This panel closes the front of an electrical cabinet beside a thick partition. Measure x from the partition's face and heights from the floor. Two posts, 40 mm square, stand 3 mm behind the cabinet's front plane, with M5 threads at x = 24 and 742 and heights of 178, 622, 1,046 and 1,502 mm. The partition has M6 threads at the same heights, 90 mm behind the front plane, and a mounting plate for the electrics shares those screws. The plinth lies in the front plane and ends at 88 mm. The roof lies between 1,588 and 1,600, and its edge is to be covered, as is that of the end panel at x = 765. A pendant holder with its pendant, under 1.5 kg, hangs from two M5 screws at x = 702, heights 1,127 and 1,237. The panel must be earthed and keep dust out. Yearly need: 40.

Two directions of fixing decide the shape: the posts are reached from the front, the partition from the side. A flat panel could not use the partition's threads, so I fold a flange back along the left edge. It reaches 110 mm behind the front plane, 20 past its screws, and lies flat on the partition under the mounting plate.

The face runs from 90 to 1,600 mm high, clear of the plinth and over the edges of end panel and roof, save the roof's first 6 mm above the fold. The flange stops at 1,587.5, just under the roof.

Metal alone would not keep dust out: there is a 2 mm slot between plinth and face, and roof, end panel and partition only touch the panel. I therefore seal the painted panel with neutral-curing silicone as it is fitted. The silicone beds the face on the roof's edge, fills the slot and the 0.5 mm over the flange, and runs down the joint between fold and partition from the front. It also fills the corner in front of the roof's first 6 mm, 3 mm thick and flush with the face, and so covers the edge there. The end panel is fitted later, and the face's joint with it gets its bead then. The silicone has to be cut whenever either panel comes off, and laid afresh when it goes back.

I use 3 mm DC01, laser cut and folded once with a 3 mm inside radius. Ø5.5 holes serve posts and pendant, Ø6.6 holes the partition. An earth stud is welded on before powder coating, and its thread and contact face are masked, because paint would insulate it. The model still lacks this stud. At about 31 kg the panel takes two people to fit.

CAD program (build123d, mm):

```python
"""Front panel of the electrical cabinet: x = 345 is the partition's face, y the height from the floor, and z = 3 the front plane, with +z to the front."""

import math
from build123d import *

CLEARANCE = {3: 3.4, 4: 4.5, 5: 5.5, 6: 6.6, 8: 9, 10: 11, 12: 13.5, 16: 17.5}
RIGHT = 1110
HEIGHT = 1600
SPLIT = 345
ROOF_T = 12
SHEET = 3
BAY_POST = 40
PANEL_LOW = 90  # silicone fills the 2 mm down to the plinth
BAY_POST_X, LEFT_POST_X = RIGHT - SHEET - BAY_POST / 2, SPLIT + SHEET + 1 + BAY_POST / 2
PANEL_SCREW_Z = (178, 622, 1046, 1502)
FLANGE_SCREW_Y = 90
FRONT_SCREWS = [(x, z) for x in (LEFT_POST_X, BAY_POST_X) for z in PANEL_SCREW_Z]
PENDANT_AT = (1047, 1182)
HOLDER_SCREWS = [(PENDANT_AT[0], PENDANT_AT[1] + z) for z in (-55, 55)]
DOWN = (Align.CENTER, Align.CENTER, Align.MAX)


def seats(points, z=0, way=1):
    """Places on the level z that look up, or down."""
    return [Location((x, y, z), (0 if way > 0 else 180, 0, 0)) for x, y in points]


def facing(way, points):
    return [Plane(p, z_dir=way).location for p in points]


def rounded(*points):
    """A face through corners (x, y) or (x, y, radius)."""
    edges, ends = [], []
    for before, corner, after in zip(points[-1:] + points[:-1], points, points[1:] + points[:1]):
        at = Vector(*corner[:2])
        a, b = (Vector(*before[:2]) - at).normalized(), (Vector(*after[:2]) - at).normalized()
        radius, half = corner[2] if len(corner) > 2 else 0, math.radians(a.get_angle(b)) / 2
        reach = radius / math.tan(half) if radius else 0
        ends.append((at + a * reach, at + b * reach))
        if radius:
            edges.append(Edge.make_three_point_arc(ends[-1][0], at + (a + b).normalized() * (radius / math.sin(half) - radius), ends[-1][1]))
    edges += [Edge.make_line(a[1], b[0]) for a, b in zip(ends, ends[1:] + ends[:1]) if (a[1] - b[0]).length > 1e-6]
    face = Face(Wire.combine(edges)[0])
    return face if face.normal_at().Z > 0 else -face


def panel(x0, x1, y0, y1, radius=0):
    return rounded((x0, y0, radius), (x1, y0, radius), (x1, y1, radius), (x0, y1, radius))


def slab(face, z0, z1, mode=Mode.ADD):
    extrude(Pos(0, 0, z0) * face, amount=z1 - z0, dir=(0, 0, 1), mode=mode)


def bore(places, d, depth, lead=0):
    with Locations(*places):
        Cylinder(d / 2, depth, align=DOWN, mode=Mode.SUBTRACT)
        if lead:
            Cone(d / 2, d / 2 + lead, lead, align=DOWN, mode=Mode.SUBTRACT)


def fold(a, b, t, leg, angle=90, radius=None):
    """A flange on the edge a-b of a sheet that lies left of it, from z = 0 to t; a positive angle folds up."""
    a, b, radius, up = Vector(*a), Vector(*b), radius or t, math.copysign(1, angle)
    out, turn = Vector((b - a).Y, -(b - a).X).normalized(), math.radians(abs(angle))
    centre = a + Vector(0, 0, t + radius if up > 0 else -radius)
    on = lambda r, k: centre + out * (r * math.sin(turn * k)) - Vector(0, 0, up * r * math.cos(turn * k))
    way = (out * math.cos(turn) + Vector(0, 0, up * math.sin(turn))) * leg
    arcs = [Edge.make_three_point_arc(on(r, 0), on(r, 0.5), on(r, 1)) for r in (radius, radius + t)]
    tip = [on(radius, 1), on(radius, 1) + way, on(radius + t, 1) + way, on(radius + t, 1)]
    lines = [Edge.make_line(p, q) for p, q in [(on(radius, 0), on(radius + t, 0)), *zip(tip, tip[1:])]]
    extrude(Face(Wire.combine(arcs + lines)[0]), amount=(b - a).length, dir=(b - a).normalized())


x0 = SPLIT + 2 * SHEET
with BuildPart() as front:
    slab(panel(x0, RIGHT, PANEL_LOW, HEIGHT), 0, SHEET)
    fold((x0, HEIGHT - ROOF_T - 0.5), (x0, PANEL_LOW), SHEET, FLANGE_SCREW_Y + 20 - 2 * SHEET, -90)
    bore(seats(FRONT_SCREWS + HOLDER_SCREWS, SHEET), CLEARANCE[5], SHEET)
    bore(facing((-1, 0, 0), [(SPLIT, z, SHEET - FLANGE_SCREW_Y) for z in PANEL_SCREW_Z]), CLEARANCE[6], SHEET)

result = front.part
```
